We need 40,000 shields a year to keep hands and tools off the warm copper shelf at the right of a server's CPU cooler, at up to 70 °C and in flame-retardant material. With the chip's centre as origin and z = 0 on the shelf, the shelf runs from x = 29.5 to about 69 and has M2 threads at (58, -39.5) and (51, 47.5); the cooler's body borders it at x = 26 up to y = 3, and at x = 29.5 from y = 11 to 35.5, with ears out to x = 37 beyond y = ±35.5. Two hoses, 8.7 across, climb rearward overhead: one has its underside at z = 10.6 over (52, -43) and 19.6 over (62, 52), the other at 13.1 over (43, -18) and 19.6 over (46, 57).

This is a shallow shell open at the bottom, injection moulded in PC-ABS V0; the yearly number pays for the mould. Walls and roof are 1.6 mm, with 1.5° of draft inside and out, and nothing undercuts the pull.

The hoses set the heights. Beside the cooler the roof stands at 11.5, under the hose that passes at 13.1. Further out it drops to 6, where the other hose is still low. Along the outer edge a rim rises to 9.5 and ends at the rear in a 13 mm horn, where the hoses have climbed well clear.

The inner edge follows the cooler's body with 0.5 mm of gap at the shelf, and the shell stays clear of the ears. Two tabs, 1.7 thick with 2.6 mm holes, lie flat on the shelf at the threads, so the screws clamp them directly and don't bend the roof.

The part in FreeCAD (millimetres):

```python
"""Right side cover."""

import math

import FreeCAD as App
import Part
from FreeCAD import Vector

DRAFT = 3
M2_CLEAR = 2.6
CORNER = 3
SIDE_DECK = [(26.5, -33), (45, -33), (45, 33), (30, 33), (30, 10), (26.5, 2)]
SIDE_TRAY = [(38, -33), (67, -33), (67, 41), (38, 41)]
SIDE_RIM, SIDE_HORN = (63, 8, 7, 70), (63.5, 42, 9, 18)  # x, y, width, length
SIDE_HEIGHTS, SIDE_WALL = (11.5, 6, 9.5, 13), 1.6
SIDE_SCREWS = [(58, -39.5), (51, 47.5)]
SIDE_TAB = (11, 1.7)


def rectangle(w, l, x=0, y=0):
    return [(x + i * w / 2, y + j * l / 2) for i, j in ((1, -1), (1, 1), (-1, 1), (-1, -1))]


def outline(corners, inset=0, z=0):
    """A closed wire with rounded corners."""
    points = [Vector(x, y, z) for x, y in corners]  # counterclockwise
    arcs = []
    for i, point in enumerate(points):
        before = (points[i - 1] - point).normalize()
        after = (points[(i + 1) % len(points)] - point).normalize()
        half = before.getAngle(after) / 2
        bisector = (before + after).normalize()
        center = point + bisector * (CORNER / math.sin(half))
        start = (point + before * (CORNER / math.tan(half)) - center).normalize()
        end = (point + after * (CORNER / math.tan(half)) - center).normalize()
        # an inset tightens the convex corners and widens the concave ones
        convex = after.cross(before).z > 0
        radius = CORNER - inset if convex else CORNER + inset
        arcs.append([center + d * radius for d in (start, bisector * -1, end)])
    edges = []
    for i, arc in enumerate(arcs):
        edges.append(Part.Arc(*arc).toShape())
        edges.append(Part.LineSegment(arc[2], arcs[(i + 1) % len(arcs)][0]).toShape())
    return Part.Wire(edges)


def slab(corners, inset, height, radius):
    """The outline, extruded with a draft angle and rounded along its top."""
    top_inset = inset + height * math.tan(math.radians(DRAFT / 2))
    body = Part.makeLoft(
        [outline(corners, inset), outline(corners, top_inset, height)], True, True
    )
    top = [e for e in body.Edges if all(v.Z > height - 1e-4 for v in e.Vertexes)]
    return body.makeFillet(radius, top)


shapes = [SIDE_DECK, SIDE_TRAY, *[rectangle(w, l, x, y) for x, y, w, l in (SIDE_RIM, SIDE_HORN)]]

slabs = [slab(corners, 0, height, 1.2) for corners, height in zip(shapes, SIDE_HEIGHTS)]
cover = slabs[0]
for body in slabs[1:]:
    cover = cover.fuse(body).removeSplitter()

for x, y in SIDE_SCREWS:
    width, length = SIDE_TAB[0], SIDE_TAB[0] + 4
    corner = Vector(x - width / 2, y - math.copysign(2, y) - length / 2, 0)
    tab = Part.makeBox(width, length, SIDE_TAB[1], corner)
    upright = [e for e in tab.Edges if abs(e.tangentAt(e.FirstParameter).z) > 0.9]
    tab = tab.makeFillet(CORNER, upright)
    screw = Part.makeCylinder(M2_CLEAR / 2, SIDE_TAB[1], Vector(x, y, 0))
    cover = cover.fuse(tab.cut(screw)).removeSplitter()

for corners, height in zip(shapes, SIDE_HEIGHTS):
    inner = slab(corners, SIDE_WALL, height - SIDE_WALL, SIDE_WALL / 2)
    cover = cover.cut(inner).removeSplitter()

result = cover
Part.show(result)
```
